A robot vacuum's wheel hangs on a swinging gear case. This part closes the case and carries one end of its pivot, its two gear pins and its wheel axle. Heights are from the case floor's outer face, lengths from the pivot axis.
- Case rim at 14 mm, drawn taut round radii of 12.6 outside and 11.1 inside at 0, and of 16.3 and 14.8 from 17.4 to 52.2.
- Four 2.2 mm thread-forming screws at 26.1 and 43.5, 14.4 to either side, in 4.5 mm posts that rise to the rim along the inside of the case wall.
- Pins of 2 mm at 17.4 and 34.8, ending at 14.8. The gears on them end at 9.9 and 13.4.
- Axle at 52.2, ending at 16.3, in a 4 × 7 × 3 bush that stands from 13.6 to 16.6. The gear on it is 28.2 mm across and ends at 13.4.
- Pivot bearing: 8.1 mm bore in a fixed wall, from 18.3 to 20.5. Elsewhere that wall leaves room up to 18.
- Up to 60 N radially on bush and pivot; hair and dust outside.
- 200,000 a year.

Four axes have to stay in line under 60 N, so the cover is moulded in PA6-GF30, with every feature along one line of draw.

The plate is 1.6 mm thick. A lip 2 mm deep locates it inside the case wall with about 0.15 mm of play. Bosses of 5.2 mm reach down to 10.05 and 13.55, 0.15 mm short of the gears. Their blind 2.04 mm holes carry the pins' free ends.

The bush is pressed into a 6.92 mm seat. The seat is closed by 1.2 mm of plastic, which stops the bush and keeps hair off the axle. Its boss ends at 17.8, inside the room given. Pressure on the seat is 60 / (7 × 2.2) = 3.9 MPa.

The pivot stub is 7.8 mm across and 2.5 mm long, on a wider shoulder at 18. It is cored to 5.2 mm, so its wall of 1.3 mm stays close to the plate's thickness and doesn't sink.

The model, in build123d:

```python
"""Arm cover."""

import math
from build123d import *

DRAFT = 0.6
LAND = 2.9
LEAD_IN = 1.5
CHAMFER = 0.4  # lead-in at the mouth of a bore and the tip of a spigot
PRESS = 0.08  # grip of a moulded seat; a shoulder or the next piece also traps what sits in it
SMALL = 2.2
MODULE = 0.6
PINION, WHEEL = 12, 46  # teeth of each of the three stages
STAGE = MODULE * (PINION + WHEEL) / 2
GEAR_W, GEAR_STEP, GEAR_Z = 3, 3.5, 2.4  # face width, step from stage to stage, the first wheel's underside
CASE_WALL, CASE_TOP, CASE_R, NOSE_R = 1.6, 14, 16.5, 12.8
PIN = 2
STUB, SHOULDER, STUB_END = 7.8, 18, 20.5  # the pivot on a gear cover
ARM_AXES = [(k * STAGE, 0) for k in range(4)]
ARM_SCREWS = [(k * STAGE, y) for k in (1.5, 2.5) for y in (14.4, -14.4)]
AXLE = [(9, -19, -17.5), (5.97, -17.5, 4.5), (5, 4.5, 13.4), (3.97, 13.4, 16.3)]  # diameter, from, to


def polar(r, angle, about=(0, 0)):
    return (about[0] + r * math.cos(math.radians(angle)), about[1] + r * math.sin(math.radians(angle)))


def bearing_to(a, b):
    return math.degrees(math.atan2(b[1] - a[1], b[0] - a[0]))


def disc(d, *places):
    with BuildSketch() as sketch:
        with Locations(*(places or [(0, 0)])):
            Circle(d / 2)
    return sketch.sketch


def shape(points, r=0):
    turn = sum(a[0] * b[1] - a[1] * b[0] for a, b in zip(points, [*points[1:], points[0]]))
    with BuildSketch() as sketch:
        Polygon(*(points if turn > 0 else points[::-1]), align=None)
        if r:
            fillet(sketch.vertices(), r)
    return sketch.sketch


def hull(*circles):
    """The taut outline round circles (centre, radius), given counter-clockwise."""
    pairs = list(zip(circles, circles[1:] + circles[:1]))
    normals = [bearing_to(a, b) - math.degrees(math.acos((r - s) / math.dist(a, b))) for (a, r), (b, s) in pairs]
    with BuildSketch() as sketch:
        with BuildLine():
            for k, ((a, r), (b, s)) in enumerate(pairs):
                start, sweep = normals[k - 1], (normals[k] - normals[k - 1]) % 360
                ThreePointArc(*(polar(r, start + sweep * f, a) for f in (0, 0.5, 1)))
                Line(polar(r, normals[k], a), polar(s, normals[k], b))
        make_face()
    return sketch.sketch


def drawn(sketch, z0, z1, draft=DRAFT, on=Plane.XY):
    """The solids of a sketch at z0, drawn to z1 and narrowing by the draft on the way."""
    solids = []
    for face in sketch.faces():
        face = face if face.normal_at().Z > 0 else -face
        solid = Solid.extrude_taper(face, (0, 0, abs(z1 - z0)), draft) if draft else Solid.extrude(face, (0, 0, abs(z1 - z0)))
        solids.append(on.location * Pos(0, 0, z0) * (solid if z1 > z0 else solid.mirror(Plane.XY)))
    return Part(Compound(solids).wrapped)


def pad(sketch, z0, z1, draft=DRAFT, on=Plane.XY):
    add(drawn(sketch, z0, z1, draft, on))


def pocket(sketch, z0, z1, draft=DRAFT, on=Plane.XY):
    add(drawn(sketch, z0, z1, draft, on), mode=Mode.SUBTRACT)


def hole(sketch, z0, z1, on=Plane.XY):
    pocket(sketch, z0, z1, 0, on)


def spun(profile, angle=360):
    """The solid of a profile (r, z), or of its sketch, turned about z."""
    return Solid.revolve(Plane.XZ * (profile if isinstance(profile, Sketch) else shape(profile)).face(), angle, Axis.Z)


def land_and_cone(d, root, end, way, lead):
    """A straight land, a gentle cone and a lead-in; way is 1 where they open and -1 where they narrow."""
    edge = end - math.copysign(lead, end - root)
    cone = max(abs(edge - root) - LAND, 0)
    r = d / 2 + way * cone * math.tan(math.radians(LEAD_IN))
    land = [(d / 2, root + math.copysign(LAND, end - root))] if cone else []
    return spun([(0, root), (d / 2, root), *land, (r, edge), (r + way * lead, end), (0, end)])


def seat(d, floor, mouth, centre=(0, 0)):
    """A bore that grips at its floor and opens toward its mouth."""
    add(Pos(centre) * land_and_cone(d, floor, mouth, 1, CHAMFER), mode=Mode.SUBTRACT)


def spigot(d, root, tip, lead=CHAMFER):
    add(land_and_cone(d, root, tip, -1, lead))


def lead_in(d, places, mouth, depth):
    """Chamfers the mouths of bores; depth is negative where they run down."""
    cone = spun([(0, mouth), (d / 2 + abs(depth), mouth), (d / 2 - 0.1, mouth + depth + math.copysign(0.1, depth)), (0, mouth + depth + math.copysign(0.1, depth))])
    add([Pos(at) * cone for at in places], mode=Mode.SUBTRACT)


def clearance(screw, places):
    return disc(screw + 0.3, *places)


def case_outline(axes, inset=0):
    motor, first, second, out = axes
    rounds = [(motor, NOSE_R), (out, CASE_R), (second, CASE_R), (first, CASE_R)] if first[1] else [(motor, NOSE_R), (first, CASE_R), (out, CASE_R), (first, CASE_R)]
    return hull(*((at, r - inset) for at, r in rounds))


def gear_cover(axes, screws):
    """Plate, locating lip, pin seats and pivot stub of a gear case's cover."""
    top, ends = CASE_TOP + CASE_WALL, [GEAR_Z + (k + 1) * GEAR_STEP + GEAR_W + 1.15 for k in (0, 1)]
    pad(case_outline(axes, 0.1) + disc(4.8, *screws), CASE_TOP, top, 0)
    pad(case_outline(axes, CASE_WALL + 0.25) - case_outline(axes, CASE_WALL + 1.45) - disc(40, axes[3]) - disc(4.8, *screws), CASE_TOP, CASE_TOP - 2, 0)
    for axis, end in zip(axes[1:3], ends):
        pad(disc(5.2, axis), CASE_TOP, end)
        hole(disc(PIN + 0.04, axis), 0, top - 0.7)  # each pin is carried at both ends
        lead_in(PIN + 0.04, [axis], end, CHAMFER)
    hole(clearance(SMALL, screws), CASE_TOP, top)
    pad(disc(STUB + 2.4), top, SHOULDER)
    spigot(STUB, SHOULDER, STUB_END)
    pocket(disc(STUB - 2.6), CASE_TOP, STUB_END - 1.3)


with BuildPart() as cover:
    gear_cover(ARM_AXES, ARM_SCREWS)
    pad(disc(11.4, ARM_AXES[3]), CASE_TOP + CASE_WALL, AXLE[3][2] + 1.5)
    seat(7 - PRESS, AXLE[3][2] + 0.3, CASE_TOP, ARM_AXES[3])  # blind: it stops the bush and keeps dust out

result = cover.part
```
